- Last gear and output shaft of an RC steering servo; 50,000 a year.
- Datum: underside of its teeth, on its axis, z up; mm.
- Driven by a 13-tooth pinion, module 0.4, shift +0.4, at 11.0 centres, ratio 42:13, over z 0 to 4.5.
- Horn: 25-tooth spline, 5.9 across, z 11.2 to 15.2, with an M3 screw 5 deep.
- Bearings: 6×10×3 round the shaft from z 7.5; 6×13×3.5 from z −1.6, its outer ring held by this part. End play 0.2.
- Sensor coupling: a key 4.8×3.4×2.6, from z 2.1.
- Fixed stop faces: 106.9° each side of mid travel, radii 5.3 to 9, z 4.9 to 8; contact at ±94°. Mid travel points away from the pinion.
- A 14.8 mm wheel turns on the pinion's axis at z 4.9 to 7.1; housing walls stand 9 from this axis, and 8.2 below z −0.4. The roof is at z 8; on the side away from the pinion it slopes down at 45° from 7.3 off the axis, to z 6.3 at the wall.
- Stall: 2.94 N m, 350 N at the teeth, 147 N sideways at z 13.2. Greased; some dust.

The stop faces leave 12.9° each side for a lug, which is three teeth wide. It rises from the rim to z 7.3, so a hob couldn't pass. At 50,000 a year, metal injection moulding forms teeth, lug, spline and slot together. Only the thread and the bearing seats are finished afterwards.

350 N on 4.5 mm of face means about 490 MPa at the tooth root, hence case-hardened steel. The lug takes the place of teeth that never reach the pinion. Its outer top edge is bevelled by 1.1 mm to clear the sloping roof.

The lower bearing sits inside a 14.8 mm hub, partly within the wheel, which keeps the gear low. A groove gives the grinding wheel its run-out. Above the wheel, a 6.7 mm collar passes the neighbouring wheel with 0.24 mm to spare and ends under the upper bearing's inner ring.

The spline's root is 5.3 mm. Round the M3 thread, stall torque twists it with about 112 MPa.

The part in build123d (millimetres):

```python
"""Output gear."""

from math import acos, cos, degrees, pi, radians, sin, tan
from build123d import *

DRAFT = 0.5
EDGE_R = 0.3
LEAD_IN = 0.3
OUTPUT_WHEEL = (0.4, 42, -0.4, 0.02)
PRESSURE_ANGLE, ROOT_ROUND = 20, 0.3
END_PLAY = 0.2
BREAK = 0.1
FINE_PRESS = 0.01
WHEEL_GAP = 2 * END_PLAY  # between wheels that overlap: half of it is left when one floats up
FIRST_Z = 25.2
FIRST_FACE = 1.0
SECOND_FACE = 1.2
OUTPUT_FACE = 4.5
SECOND_Z = FIRST_Z + FIRST_FACE + WHEEL_GAP
OUTPUT_Z = SECOND_Z + SECOND_FACE + WHEEL_GAP
SPLINE_TEETH, SPLINE_D, SPLINE_ROOT_D, SPLINE_LAND, SPLINE_L, TIP_Z = 25, 5.9, 5.3, 0.1, 4.0, 43.4
HORN_THREAD, HORN_THREAD_L, HORN_DRILL, HORN_DRILL_L, HORN_MOUTH = 3, 5, 2.5, 6.5, 3.3
UPPER_BEARING, LOWER_BEARING = (6, 10, 3, 0.5), (6, 13, 3.5, 0.9)  # MR106 shielded and 686 open: bore, outside, width and ring
UPPER_BEARING_Z, LOWER_BEARING_Z, COLLAR_D, OUTPUT_HUB_D, RING_RELIEF, RUN_OUT, QUENCH_R = 35.7, SECOND_Z, 6.7, 14.8, 0.2, 0.4, 0.5
SLIP = 0.01
STOP_INNER, STOP_ARC, STOP_BEVEL = 5.3, 3 * 360 / OUTPUT_WHEEL[1], 1.1  # the stop lug, in place of three teeth that never come into mesh; 57 MPa on a fixed stop face at stall
COUPLING_L = 4.8
COUPLING_W = 3.4
COUPLING_H = 2.6
COUPLING_Z = LOWER_BEARING_Z + LOWER_BEARING[2] + RING_RELIEF


def tip_radius(gear):
    module, teeth, shift, _ = gear
    return module * (teeth / 2 + 1 + shift)


def root_radius(gear):
    module, teeth, shift, _ = gear
    return module * (teeth / 2 - 1.25 + shift)


def polar(radius, angle):
    return radius * cos(radians(angle)), radius * sin(radians(angle))


def flank(gear, low, high, thinner=0):
    """An involute flank of the tooth on +X between two radii, as (radius, half angle in degrees)."""
    module, teeth, shift, thinning = gear
    alpha = radians(PRESSURE_ANGLE)
    base = module * teeth / 2 * cos(alpha)
    half = (pi / 2 + 2 * shift * tan(alpha) - (thinning + thinner) / module) / teeth + tan(alpha) - alpha
    radii = [low + (high - low) * share for share in (0, 0.15, 0.4, 0.7, 1)]
    return [(r, degrees(half - tan(roll := acos(min(base / r, 1))) + roll)) for r in radii]


def teeth_plan(teeth, points, root):
    """The outline of a toothed wheel: two flanks and a tip for each tooth, and an arc down to the root between them."""
    (low, low_half), (tip, tip_half), pitch = points[0], points[-1], 360 / teeth
    with BuildSketch() as plan:
        with BuildLine():
            for at in (k * pitch for k in range(teeth)):
                Spline([polar(r, at - half) for r, half in points])
                ThreePointArc(polar(tip, at - tip_half), polar(tip, at), polar(tip, at + tip_half))
                Spline([polar(r, at + half) for r, half in reversed(points)])
                ThreePointArc(polar(low, at + low_half), polar(root, at + pitch / 2), polar(low, at + pitch - low_half))
        make_face()
    return plan.sketch


def gear_plan(gear):
    return teeth_plan(gear[1], flank(gear, root_radius(gear) + ROOT_ROUND * gear[0], tip_radius(gear)), root_radius(gear))


def spline_corners():
    """The output's vee serrations, with a narrow land on tip and root."""
    pitch, land = 360 / SPLINE_TEETH, degrees(SPLINE_LAND / SPLINE_D)
    tooth = [(SPLINE_ROOT_D, land - pitch / 2), (SPLINE_D, -land), (SPLINE_D, land), (SPLINE_ROOT_D, pitch / 2 - land)]
    return [polar(d / 2, k * pitch + angle) for k in range(SPLINE_TEETH) for d, angle in tooth]


def turned_section(profile):
    """A half section (radius, height), ready to revolve about Z."""
    with BuildSketch(Plane.XZ) as section:
        with BuildLine():
            Polyline(profile, close=True)
        make_face()
    return section.sketch


def level(z, down=False):
    return Plane((0, 0, z), x_dir=(1, 0, 0), z_dir=(0, 0, -1 if down else 1))


def blind_hole(diameter, depth, taper=0):
    """A flat-bottomed hole with a lead-in, going down from z = 0; if it is drafted, it has its diameter half way down."""
    r, lean = diameter / 2, depth / 2 * tan(radians(taper))
    with BuildPart() as hole:
        revolve(turned_section([(0, 0), (0, -depth), (r - lean, -depth), (r + lean, -LEAD_IN), (r + lean + LEAD_IN * tan(radians(30)), 0)]), Axis.Z)
    return hole.part


OUTPUT_L, SEAT_Z, SPLINE_Z, SLOT_Z = TIP_Z - OUTPUT_Z, UPPER_BEARING_Z - END_PLAY - OUTPUT_Z, TIP_Z - SPLINE_L - OUTPUT_Z, COUPLING_Z - OUTPUT_Z
HUB_Z, RECESS_Z = LOWER_BEARING_Z - OUTPUT_Z, SLOT_Z - RING_RELIEF


def output_blank(stock=0):
    """The output gear as it is moulded, with teeth, spline and stop lug but no thread; stock is left on both bearing seats for grinding."""
    collar, seat, recess = COLLAR_D / 2, (UPPER_BEARING[0] - SLIP) / 2 + stock, (LOWER_BEARING[1] - FINE_PRESS) / 2 - stock
    ring, hub, lean = LOWER_BEARING[1] / 2 - LOWER_BEARING[3], OUTPUT_HUB_D / 2, tan(radians(DRAFT))
    with BuildPart() as spline:
        with BuildSketch(level(SPLINE_Z)):
            Polygon(*spline_corners(), align=None)
        extrude(amount=SPLINE_L)
        revolve(turned_section([(SPLINE_D / 2 - 1.5 * BREAK, OUTPUT_L), (SPLINE_D / 2, OUTPUT_L - 1.5 * BREAK), (SPLINE_D / 2, OUTPUT_L)]), Axis.Z, mode=Mode.SUBTRACT)
    with BuildPart() as slot:  # drives the sensor coupling
        with BuildSketch(level(SLOT_Z)):
            SlotOverall(COUPLING_L, COUPLING_W)
        extrude(amount=COUPLING_H)
        fillet(slot.edges().group_by(Axis.Z)[-1], QUENCH_R)
    with BuildPart() as blank:
        extrude(gear_plan(OUTPUT_WHEEL), OUTPUT_FACE)
        revolve(turned_section([(0, HUB_Z), (hub + HUB_Z * lean, HUB_Z), (hub, 0), (collar, OUTPUT_FACE), (collar - (SEAT_Z - OUTPUT_FACE) * lean, SEAT_Z),
                                (seat + stock / 2, SEAT_Z), (seat, SEAT_Z + END_PLAY + UPPER_BEARING[2]), (SPLINE_D / 2, SPLINE_Z), (0, SPLINE_Z)]), Axis.Z)
        fillet([e for e in blank.edges().filter_by(GeomType.CIRCLE) if abs(e.radius - collar) < 0.01 and e.arc_center.Z < SEAT_Z - 1], QUENCH_R)
        fillet([e for e in blank.edges().filter_by(GeomType.CIRCLE) if abs(e.radius - hub) < 0.001], EDGE_R)
        groove = LOWER_BEARING[1] / 2 - RUN_OUT  # the lower bearing's seat: a run-out for the grinding wheel, then a shoulder for the outer ring
        revolve(turned_section([(0, HUB_Z), (recess + LEAD_IN, HUB_Z), (recess, HUB_Z + LEAD_IN), (recess, SLOT_Z), (groove, SLOT_Z), (groove, RECESS_Z), (ring, RECESS_Z), (ring, SLOT_Z), (0, SLOT_Z)]),
                Axis.Z, mode=Mode.SUBTRACT)
        rim, root = tip_radius(OUTPUT_WHEEL), root_radius(OUTPUT_WHEEL) - BREAK  # the stop lug, bevelled under the housing's sloping roof
        lug = turned_section([(root, 0), (rim, 0), (rim, SEAT_Z - STOP_BEVEL), (rim - STOP_BEVEL, SEAT_Z), (STOP_INNER, SEAT_Z), (STOP_INNER, OUTPUT_FACE)])
        revolve(Rot(Z=-STOP_ARC / 2) * lug, Axis.Z, STOP_ARC)
        add(spline.part)
        with Locations((0, 0, OUTPUT_L)):  # core hole of the horn's thread
            add(blind_hole(HORN_DRILL, HORN_DRILL_L), mode=Mode.SUBTRACT)
        add(slot.part, mode=Mode.SUBTRACT)
    return blank.part


with BuildPart() as gear:
    add(output_blank())
    with Locations((0, 0, OUTPUT_L)):
        CounterSinkHole(HORN_THREAD / 2, HORN_MOUTH / 2, HORN_THREAD_L, counter_sink_angle=90)

result = gear.part
```
